- Upper housing of a small servo: covers the gears, holds the shafts' upper ends and hangs the servo in its frame.
- Datum: middle of the servo's underside; axes at y = 0; mm.
- Frame: opening 41 × 21.5; seating face z 16.6; grommets for Ø4.3 holes on 48 × 10, slid in from the ends.
- Middle case: 40.5 × 21 at the z 13 seam; its deck, 38.6 × 18.4 with cut corners, rises to z 14.1.
- Output bearing, x 11.1: Ø10, z 23.3–26.3, up to 140 N. A Ø6 shaft leaves upward to a horn above z 26.8.
- Flanged bushes, Ø3 × 1.3: x 0.6 (110 N) and x −8.4 (45 N), flanges against z 23.55.
- Gears: Ø16.2 at x 11.1, Ø13.8 at x 0.6, Ø14.7 at x −8.4; top z 22.95.
- M2 screws from below on 36 × 16.5, tips at z 19.6; Ø3 sleeves, 1.6 up, at (18, −8.25), (−18, 8.25).
- Vibration, dust. 1,500 a year.

The bearing and both bushes must share one setting with the sleeve holes, so all are cut from below in one block of milled 6061-T6.

The gear room is 38.8 × 18.6 mm. That leaves walls of 0.85 mm at the ends, one of which the largest gear nearly reaches, and 1.2 mm at the sides. Its corners are cut off to leave metal for the M2 threads, which grip 6.6 mm of two screws and 4.5 mm of the two with sleeves.

The bearing seat is blind: a lip round the 6.3 mm shaft hole keeps the bearing down. The bushes and bearing need a high roof, so it rises to 26.2 mm, and to 26.8 mm in a boss over the bearing. Two pockets lighten the roof and leave a 6.2 mm rib for the bushes.

The tabs are 2.2 mm thick and reach 7 mm beyond each end. Their holes open outward through 2.8 mm slots, so the grommets slide in.

The model, in build123d:

```python
"""Top case."""

import math
from collections import namedtuple
from build123d import *

LENGTH, WIDTH, CORNER_R = 40.5, 21, 1
UPPER_SEAM = 13
SHOULDER = 24.6
CROWN = 26.2
BOSS_TOP = 26.8
SEAM_CHAMFER = 0.2
END_CHAMFER = 0.4
SIDE_CHAMFER = 0.7
CROWN_CHAMFER = 0.25
CROWN_END, NOSE, RAMP, BOSS_D = 19.8, -18.4, 45, 12.6
CROWN_WIDTH, NOSE_R, NOSE_SWEEP = 19, 6, 34  # plan of the raised deck
TAB_SPAN, TAB_Z, TAB_T = 54.5, 16.6, 2.2
TAB_WIDTH, TAB_R, TAB_ROOT_R = 19, 1.5, 1.6
MOUNT_X, MOUNT_Y, MOUNT_D, MOUNT_SLOT = 48, 10, 4.3, 2.8  # standard servo mount, 48 x 10, for rubber grommets
SCREW_X = 36
SCREW_Y = 16.5
SCREW_D = 2
SCREW_PITCH = 0.4
SCREW_THREAD = 7.4
SCREW_DRILL = 8.6
LEAD_IN, EDGE = 0.3, 0.15  # chamfers of seats and of small parts
Gear = namedtuple("Gear", "module teeth shift")
PINION_2, WHEEL_3 = Gear(0.4, 12, 0.3), Gear(0.4, 33, -0.3)
PINION_3, OUTPUT_WHEEL = Gear(0.5, 11, 0.35), Gear(0.5, 31, -0.35)
FACE_1, FACE_2, FACE_3, FACE_4 = 1, 1.4, 2, 3.3
END_FLOAT, GEAR_GAP, OUTPUT_GAP = 0.2, 0.35, 0.25  # float of each gear stack, within 0.12; the air over a wheel is 0.15 more than its float
BUSH_D = 3
BUSH_L = 1.3
FLANGE_T = 0.4
NEST_H = 0.2


def centres(pinion, wheel):
    return pinion.module * (pinion.teeth + wheel.teeth) / 2


OUTPUT_X = 11.1
MIDDLE_X = OUTPUT_X - centres(PINION_3, OUTPUT_WHEEL)
FAR_X = MIDDLE_X - centres(PINION_2, WHEEL_3)
DECK = 14.1  # top of the gear deck
PINION_1_Z = DECK + FLANGE_T
WHEEL_1_Z = PINION_1_Z - NEST_H
WHEEL_2_Z = WHEEL_1_Z + FACE_1 + GEAR_GAP
GEAR_3_Z = WHEEL_2_Z + FACE_2 + GEAR_GAP
WHEEL_3_Z = GEAR_3_Z + FACE_4 + OUTPUT_GAP
GEAR_TOP = WHEEL_3_Z + FACE_3
CEILING = GEAR_TOP + END_FLOAT + FLANGE_T
Bearing = namedtuple("Bearing", "bore outside width land")
LARGE = Bearing(6, 10, 3, 7.2)
LARGE_SEAT_D = LARGE.outside
UPPER_Z = GEAR_TOP + GEAR_GAP
SHAFT_HOLE = 6.3
RING_RELIEF = 8.4
RELIEF_T = 0.1
ROOM_L, ROOM_W, ROOM_CUT, ROOM_R = 38.8, 18.6, 5.4, 2.5  # eight-sided, to pass the screws
GEAR_ROOM_CUT = 5.7  # leaves a wall round the dowel sleeves
DOWEL_D = 3
DOWEL_UP = 1.6
ROOF_POCKET, ROOF_POCKET_AT, ROOF_TOP = (18, 5.2), (-3.5, 5.7), 25.1
SEAT_EXTRA = 0.5
OUTPUT = (OUTPUT_X, 0)
MIDDLE = (MIDDLE_X, 0)
FAR = (FAR_X, 0)
SCREWS = [(i * SCREW_X / 2, j * SCREW_Y / 2) for i, j in ((-1, -1), (1, -1), (1, 1), (-1, 1))]
DOWELS = SCREWS[1::2]
MOUNTS = [(i * MOUNT_X / 2, j * MOUNT_Y / 2) for i, j in ((-1, -1), (1, -1), (1, 1), (-1, 1))]
UPRIGHT = (Align.CENTER, Align.CENTER, Align.MIN)


def peg(d, z0, z1, *spots, mode=Mode.ADD):
    with Locations(*[(x, y, z0) for x, y in spots or [(0, 0)]]):
        Cylinder(d / 2, z1 - z0, align=UPRIGHT, mode=mode)


def bore(d, z0, z1, *spots):
    peg(d, z0, z1, *spots, mode=Mode.SUBTRACT)


def layer(sketch, z0, z1, mode=Mode.ADD, taper=0):
    extrude(Pos(Z=z0) * sketch, amount=z1 - z0, dir=(0, 0, 1), mode=mode, taper=taper)


def pocket(sketch, z0, z1):
    layer(sketch, z0, z1, Mode.SUBTRACT)


def rims(piece, d, *heights):
    """The circular edges of that diameter at those heights."""
    return [e for e in piece.edges().filter_by(GeomType.CIRCLE)
            if abs(e.radius - d / 2) < 1e-4 and any(abs(e.arc_center.Z - z) < 1e-4 for z in heights)]


def border(piece, z):
    """The outer edges of the widest flat face at that height."""
    level = [f for f in piece.faces().filter_by(Plane.XY) if abs(f.center().Z - z) < 1e-4]
    return max(level, key=lambda f: f.bounding_box().diagonal).outer_wire().edges()


def case_plan():
    with BuildSketch() as plan:
        RectangleRounded(LENGTH, WIDTH, CORNER_R)
    return plan.sketch


def room_plan(inset=0, cut=ROOM_CUT, end=None):
    with BuildSketch() as plan:
        Rectangle(ROOM_L, ROOM_W)
        chamfer(plan.vertices(), cut)
        if end:
            split(bisect_by=Plane.YZ.offset(end), keep=Keep.BOTTOM)
        fillet(plan.vertices(), ROOM_R)
        if inset:
            offset(amount=-inset)
    return plan.sketch


def gear_room_plan(inset=0):
    return room_plan(inset, GEAR_ROOM_CUT)


def tab_plan():
    body = case_plan()
    with BuildSketch() as plan:
        RectangleRounded(TAB_SPAN, TAB_WIDTH, TAB_R)
        add(body)
        fillet([v for v in plan.vertices() if math.isclose(abs(v.X), LENGTH / 2, abs_tol=1e-4)], TAB_ROOT_R)
    return plan.sketch


def crown_plan():
    with BuildSketch() as plan:
        with Locations((CROWN_END, 0)):
            RectangleRounded(CROWN_END + LENGTH / 2, CROWN_WIDTH, CORNER_R, align=(Align.MAX, Align.CENTER))
    return plan.sketch


def nose_plan():
    """The foot of the ramp: a rounded vee that runs out past the sides."""
    apex = NOSE - NOSE_R * (1 / math.cos(math.radians(NOSE_SWEEP)) - 1)
    flank = apex + WIDTH * math.tan(math.radians(NOSE_SWEEP))
    with BuildSketch() as plan:
        Polygon((apex, 0), (flank, -WIDTH), (LENGTH, -WIDTH), (LENGTH, WIDTH), (flank, WIDTH), align=None)
        fillet(plan.vertices().sort_by(Axis.X)[0], NOSE_R)
    return plan.sketch


def roof_plan():
    with BuildSketch() as plan:
        with Locations(*[(ROOF_POCKET_AT[0], j * ROOF_POCKET_AT[1]) for j in (-1, 1)]):
            RectangleRounded(*ROOF_POCKET, ROOM_R)
    return plan.sketch


seat_top = UPPER_Z + LARGE.width
with BuildPart() as crown:
    layer(crown_plan(), SHOULDER, CROWN)
    chamfer(border(crown, CROWN), CROWN_CHAMFER)
    layer(nose_plan(), SHOULDER, CROWN, Mode.INTERSECT, taper=RAMP)
with BuildPart() as case:
    layer(case_plan(), UPPER_SEAM, SHOULDER)
    chamfer(border(case, UPPER_SEAM), SEAM_CHAMFER)
    chamfer(border(case, SHOULDER), END_CHAMFER)
    with BuildSketch(Plane.YZ):
        with Locations((-WIDTH / 2, SHOULDER), (WIDTH / 2, SHOULDER)):
            RegularPolygon(SIDE_CHAMFER, 4)
    extrude(amount=LENGTH, both=True, mode=Mode.SUBTRACT)
    add(crown.part)
    peg(BOSS_D, CROWN, BOSS_TOP, OUTPUT)
    # mounting tabs with open-ended holes
    layer(tab_plan(), TAB_Z, TAB_Z + TAB_T)
    with BuildSketch(Plane.XY.offset(TAB_Z)):
        with Locations(*MOUNTS):
            Circle(MOUNT_D / 2)
        with Locations(*[(math.copysign(TAB_SPAN / 2, x), y) for x, y in MOUNTS]):
            Rectangle(TAB_SPAN - MOUNT_X, MOUNT_SLOT)
    extrude(amount=TAB_T, mode=Mode.SUBTRACT)
    # gear room, and two pockets that leave a rib for the bushes
    pocket(gear_room_plan(), UPPER_SEAM, CEILING)
    pocket(roof_plan(), CEILING, ROOF_TOP)
    chamfer(case.faces().sort_by(Axis.Z)[0].inner_wires()[0].edges(), EDGE)
    # seats of the upper bearing and the bushes
    bore(LARGE_SEAT_D, CEILING, seat_top, OUTPUT)
    bore(RING_RELIEF, seat_top, seat_top + RELIEF_T, OUTPUT)
    bore(SHAFT_HOLE, seat_top, BOSS_TOP, OUTPUT)
    bore(BUSH_D, CEILING, CEILING + BUSH_L + SEAT_EXTRA, MIDDLE, FAR)
    chamfer(rims(case, LARGE_SEAT_D, CEILING), LEAD_IN)
    chamfer(rims(case, BUSH_D, CEILING), EDGE)
    # seats of the dowel sleeves, and M2 threads
    bore(DOWEL_D, UPPER_SEAM, UPPER_SEAM + DOWEL_UP + SEAT_EXTRA, *DOWELS)
    chamfer(rims(case, DOWEL_D, UPPER_SEAM), EDGE)
    bore(SCREW_D, UPPER_SEAM, UPPER_SEAM + SCREW_THREAD, *SCREWS)
    bore(SCREW_D - SCREW_PITCH, UPPER_SEAM, UPPER_SEAM + SCREW_DRILL, *SCREWS)

result = case.part
```
